- The floor member of a survey drone. It ties the two landing legs together, supports the battery and carries the payload's hanger.
- Datum: plate centre, x across the aircraft.
- Each leg's socket lies below the plate and a frame stands on top, with the plate clamped between them. Four M5 screws a side pass at x = 52.2 and 67.7, y = ±6.5, and mirrored.
- The frames' inner faces are 95 mm apart.
- The hanger below takes M3 screws at (±20, ±33), driven upward; the battery slides over the top face, so nothing may stand proud there.
- Room on the body's floor: 145.5 mm across, 79 mm fore and aft.
- Hard landing: the legs pull outward with 2.3 kN while the 2.6 kg battery presses down with 800 N and the payload pulls on the hanger's screws with 410 N.
- Damp air, some rain.
- 100 a year.

This is a tie that also works as a beam, so I use a flat 6061-T6 plate, laser-cut, then drilled and tapped in a jig and anodised.

It is 145 x 78 mm, tapering to 38 mm at the ends where the legs bolt on. The M5 holes are 5.5 mm clearance: the screws clamp the plate between socket and frame, so no thread in it carries a leg.

The hanger's screws do need threads here, and 5 mm of thickness gives M3 a full hold.

A 70 x 40 mm window saves about 37 g. The weakest section runs through the M3 holes beside it, with 32 mm of width left. Spread between the frames, the battery's 800 N bends it there with about 7.8 N m and the payload's 410 N with 5.6 N m: 101 MPa. The legs' pull adds 14 MPa: 115 MPa in all, against a yield near 275. At 2 mm the bending alone would pass yield.

The model, in CadQuery:

```python
"""Belly plate. The origin is at its centre in x and y, and on its underside in z."""

import math
import cadquery as cq

ARM_Z = 423                                   # arm plane over the ground
CLEAR = {2: 2.4, 2.5: 2.9, 3: 3.4, 4: 4.5, 5: 5.5}    # ISO 273 clearance holes
WALL = 2
FLOOR_Z = -108
BELLY, BELLY_T, BELLY_TAPER, BELLY_WINDOW = (145, 78), 5, (40, 19), (70, 40)
SKID_X = 210
SPLAY = 26
CAP_D = 26
LEG_L = (ARM_Z + FLOOR_Z + WALL - CAP_D / 2) / math.cos(math.radians(SPLAY))
LEG_X = SKID_X - LEG_L * math.sin(math.radians(SPLAY))
LEG_SCREWS = [(x, y) for x in (-9.5, 6) for y in (6.5, -6.5)]
HANGER_SCREWS = [(sx * 20, sy * 33) for sx in (1, -1) for sy in (1, -1)]
LEG_BOLTS = [(s * (LEG_X + x), s * y) for s in (1, -1) for x, y in LEG_SCREWS]


def mirrored(half):
    """The corners of an outline that is symmetric about x = 0, from those of its right half."""
    return [*half, *((-x, y) for x, y in reversed(half) if x)]


def belly_plate():
    """Carries battery and payload, and ties the two legs together; it is clamped between their sockets and the side frames."""
    (x, y), (shoulder, end) = (size / 2 for size in BELLY), BELLY_TAPER
    window = cq.Sketch().rect(*BELLY_WINDOW).vertices().fillet(8)
    return (
        cq.Workplane("XY")
        .polyline(mirrored([(shoulder, -y), (x, -end), (x, end), (shoulder, y)]))
        .close()
        .extrude(BELLY_T)
        .edges("|Z")
        .fillet(4)
        .faces(">Z")
        .workplane(origin=(0, 0, 0))
        .placeSketch(window)
        .cutThruAll()
        .faces(">Z")
        .workplane(origin=(0, 0, 0))
        .pushPoints(HANGER_SCREWS)
        .hole(3)                              # M3 thread
        .faces(">Z")
        .workplane(origin=(0, 0, 0))
        .pushPoints(LEG_BOLTS)
        .hole(CLEAR[5])
    )


result = belly_plate()
```
